This is the bearing for the end of a lift shaft. The steel journal is 29.8 mm in diameter and about 30 mm long. At its inner end a 35.8 mm shoulder can drift against the bearing. The housing is an aluminium block, 28 mm thick, bored 36 mm through; grease arrives from one side through a hole at mid thickness.

The shaft swings 45° and back at each lift, taking about four seconds a stroke. The highest load is 8 kN, square to the axis. Corridor dust is the only dirt. Expect greasing at service intervals, not daily. Annual need: 200.

Slow swinging under load suits a greased plain bush better than rolling bearings, which would need more room round the journal. Phosphor bronze runs well on steel under these conditions.

The bore is 30 mm, which gives 0.2 mm of play, part of which the press fit will take up. The grease groove leaves 24 of the 28 mm of bearing length, so the pressure is 8000 / (30 × 24) = 11.1 N/mm², modest for greased bronze.

The outside is 36.08 mm for a press fit in the 36 mm housing, with a tapered lead-in at the end that enters first. A flange of 44 × 2 mm stops the bush at the right depth and gives the shaft's shoulder a bronze face to rub on. The other end stays 1 mm inside the block.

A 3 mm hole halfway along the housing lets the grease in, and a ring groove in the bore, in line with the hole, carries it round. Without the groove the far side would run short: it is 47 mm from the hole, the nearer end of the bush, where grease escapes, only 13 mm, and a swing of 45° drags grease just 12 mm. The groove is 4 mm wide, so that the hole opens wholly inside it, and 1 mm deep, which leaves 2 mm of wall. Outside, flange and bore are turned in one chucking from cored bar, so they run true to each other.

The model, in OpenSCAD:

```openscad
// Shaft bush.

$fn = 96;

JOURNAL_D = 30;
BLOCK_T = 28;
BUSH_D = 36;
BUSH_PRESS = 0.08;
BUSH_FLANGE = [44, 2];  // diameter, thickness
GREASE_HOLE = 3;
GROOVE_D = 32;  // carries the grease round the bore
GROOVE_WIDTH = 4;
EDGE = 0.5;  // chamfer at the ends of the bore

// A profile of [diameter, z] turned about z.
module turned(profile) {
    rotate_extrude()
        polygon([for (p = profile) [p[0] / 2, p[1]]]);
}

module bush() {
    z0 = -BUSH_FLANGE[1];
    z1 = BLOCK_T - 1;

    difference() {
        turned([
            // outside
            [BUSH_FLANGE[0], z0],
            [BUSH_FLANGE[0], 0],
            [BUSH_D + BUSH_PRESS, 0],
            [BUSH_D + BUSH_PRESS, BLOCK_T - 2],
            [BUSH_D - 1, z1],
            // bore
            [JOURNAL_D + 2 * EDGE, z1],
            [JOURNAL_D, z1 - EDGE],
            [JOURNAL_D, z0 + EDGE],
            [JOURNAL_D + 2 * EDGE, z0]
        ]);

        // grease hole, on the +x side only
        translate([0, 0, BLOCK_T / 2])
            rotate([0, 90, 0])
                cylinder(d = GREASE_HOLE, h = BUSH_D);

        // grease groove
        translate([0, 0, (BLOCK_T - GROOVE_WIDTH) / 2])
            cylinder(d = GROOVE_D, h = GROOVE_WIDTH);
    }
}

bush();
```
